- Keeps dust and stray light out of a measuring arm where its camera passes through the end plate.
- The camera is 40 mm square with 3 mm corners.
- The plate's window is 42 mm square and centred on the camera, leaving a 1 mm gap all round.
- It is stuck to the plate's inner face. The space there reaches at least 38 mm from the camera's axis to each side, and 12 mm inward from the plate.
- It must not push the camera sideways: the picture would shift.
- The camera stays still, but a fitter may slide it out for service.
- Dry room at 18 to 28 °C; 30 a year.

The gap must be closed without force, which rules out a firm gasket. Black felt stops light, catches dust and yields if the camera sits a little off centre.

The opening copies the camera exactly, 40 mm square with 3 mm corners, so the felt just touches it. The outside is 52 mm square, giving a 5 mm band on the plate beyond the window for the adhesive. Its corners have a 5 mm radius, leaving no sharp tip to peel.

Felt 2 mm thick has enough body to span 1 mm unsupported, and uses little of the 12 mm behind the plate. At this volume a laser cuts the frame from sheet without a punch tool.

CAD program (OpenSCAD, mm):

```openscad
// Camera seal.

$fn = 96;

CAMERA_W = 40;
CAMERA_R = 3;
CAMERA_WINDOW = 42;
SEAL_T = 2;  // felt keeps dust and stray light out where the camera leaves the arm
SEAL_LAP = 5;

eps = 0.01;

// A square about the origin, its corners rounded by r.
module rounded_square(w, r) {
    offset(r) square(w - 2 * r, center = true);
}

difference() {
    linear_extrude(SEAL_T)
        rounded_square(CAMERA_WINDOW + 2 * SEAL_LAP, SEAL_LAP);
    translate([0, 0, -eps])
        linear_extrude(SEAL_T + 2 * eps)
            rounded_square(CAMERA_W, CAMERA_R);
}
```
